- Turns the hand feed of a grinder into table travel: a gear drives it, and two ropes pull the table left or right. 200 a year.
- Datum: rear face of the bed's lip, and the drum's axis.
- Fixed steel stud: 11.94 mm up to 24 mm from the lip, then a head of 15.5 mm up to 29 mm.
- Pinion: 20 teeth, module 1.5, centres 42 mm apart, from 1 to 9 mm. Under power it slides out of mesh, to between 10 and 18 mm, below the barrel.
- Ropes: 2 mm wire rope, leaving 20 mm above the axis, about 18.3 mm from the lip. One winds on as the other winds off. One end of each is held in the drum.
- Table stroke 400 mm; at least 1.5 turns of each rope must stay on.
- Rope pull 140 N, tooth force 104 N. Up to 56 rpm under power.
- Room: 68 mm wide, 30 mm from the lip, where the table's guide blocks pass.

Gear, barrel and bearing are one turned piece. Bronze lets it run straight on the steel stud: (140 + 104) N / (12 x 23.6 mm²) = 0.9 N/mm², so it needs no bush.

The centres give 36 teeth, 57 mm over the tips. The barrel is 38 mm, which puts the rope's middle on a 40 mm circle. The stroke takes 400 / (π x 40) = 3.2 turns. Each rope starts with 3.25, so about 1.6 remain at either end. Together they need 15.75 mm between their end holes, and the barrel has 18.5 mm.

The gear keeps the rope in on one side, and a 44 mm flange on the other, 1 mm higher than the rope.

Each rope's tail goes into a 2.2 mm radial hole, where an M4 set screw grips it. The screws enter lengthwise, from opposite ends, and so leave the barrel smooth. Each screw presses the rope against the flat floor of its hole, 1.2 mm past the middle of the rope's hole. Holes that ran on 3 mm past the rope's hole would give the screws nothing to press against, and at the flange would come right out of the face; this floor leaves 1.6 mm of bronze there. Both holes need a bottoming tap, since the screw must come within 2 mm of the floor to pinch the rope. A 17 mm counterbore takes the stud's head.

The part in FreeCAD (millimetres):

```python
"""Rope drum.

z runs along its axis from the bed's lip; y points down, to the pinion.
LIP_BACK and ROPE_Y count from the front of the machine's base.
"""

import math
import FreeCAD as App
import Part
from FreeCAD import Vector

LEFT = Vector(-1, 0, 0)
BACK = Vector(0, 1, 0)
SIDES = (-1, 1)
BACKLASH = 0.15
CLEARANCE = {4: 4.5, 5: 5.5, 6: 6.6, 8: 9, 10: 11, 12: 13.5}


def polar(radius, degrees):
    return Vector(radius * math.cos(math.radians(degrees)), radius * math.sin(math.radians(degrees)), 0)


LIP_BACK = -10
HAND_MODULE = 1.5
DRUM_TEETH = 36
ROPE_CIRCLE = 40
ROPE_Y = 8.3
DRUM_GEAR = (1, 9)
DRUM_LENGTH = 29
ROPE_D, ROPE_LAY, ROPE_TURNS, ROPE_TAIL = 2, 2.1, 3.25, 9  # one rope winds on as the other winds off, and 1.6 turns always stay
ROPE_ENDS = [App.Placement(Vector(0, 0, ROPE_Y - LIP_BACK + s * (ROPE_TURNS + 0.5) * ROPE_LAY), App.Rotation(BACK, 90 * (1 + s))) for s in SIDES]  # where they are clamped in the drum
ROPE_SCREW_D = 4
ROPE_SCREW_SEAT = Vector(15, 0, 5.9)
ROPE_SCREW_FLOOR = -1.2  # from the middle of the rope's hole; flat, for the rope to be pressed against, so use a bottoming tap


def steps(start, *lengths):
    """A stepped shaft or bore along z from start: (diameter, up to z), ..."""
    cylinders = []
    for d, end in lengths:
        cylinders.append(Part.makeCylinder(d / 2, end - start, Vector(0, 0, start)))
        start = end
    return cylinders[0].multiFuse(cylinders[1:])


def teeth(module, count, zs, first=0, backlash=BACKLASH):
    """Involute teeth, 20 degrees; a tooth points to the angle first."""
    pitch, pressure = module * count / 2, math.radians(20)
    base, root, tip = pitch * math.cos(pressure), pitch - 1.25 * module, pitch + module
    low, high = zs

    def half(radius):
        angle = math.acos(min(base / radius, 1))
        flank = math.tan(pressure) - pressure - math.tan(angle) + angle
        return math.degrees(math.pi / 2 / count - backlash / 4 / pitch + flank)

    def flank_edge(middle, side):
        curve = Part.BSplineCurve()
        curve.interpolate([polar(r, middle + side * half(r)) for r in radii])
        return curve.toShape()

    def arc(radius, start, end):
        return Part.Arc(polar(radius, start), polar(radius, (start + end) / 2), polar(radius, end)).toShape()

    radii = [root + (tip - root) * k / 4 for k in range(5)]
    edges = []
    for k in range(count):
        middle = first + 360 * k / count
        edges += [
            flank_edge(middle, -1),
            arc(tip, middle - half(tip), middle + half(tip)),
            flank_edge(middle, 1),
            arc(root, middle + half(root), middle + 360 / count - half(root)),
        ]
    outline = Part.Face(Part.Wire(edges))
    outline.translate(Vector(0, 0, low))
    return outline.extrude(Vector(0, 0, high - low))


gear = teeth(HAND_MODULE, DRUM_TEETH, DRUM_GEAR, first=90 + 180 / DRUM_TEETH)
body = steps(0.2, (24, 3), (ROPE_CIRCLE - ROPE_D, DRUM_LENGTH - 1.5), (44, DRUM_LENGTH))
drum = gear.fuse(body).removeSplitter()
drum = drum.cut(steps(0, (12, 23.8), (17, DRUM_LENGTH)))

rope_hole = Part.makeCylinder(2.2 / 2, ROPE_TAIL + 1, Vector(ROPE_CIRCLE / 2, 0, 0), LEFT)
screw_hole = steps(ROPE_SCREW_FLOOR - ROPE_SCREW_SEAT.z, (ROPE_SCREW_D, 2), (CLEARANCE[ROPE_SCREW_D], DRUM_LENGTH)).translated(ROPE_SCREW_SEAT)
for hole in (rope_hole, screw_hole):
    for end in ROPE_ENDS:
        drum = drum.cut(hole.transformed(end.toMatrix()))

result = drum.removeSplitter()
Part.show(result)
```
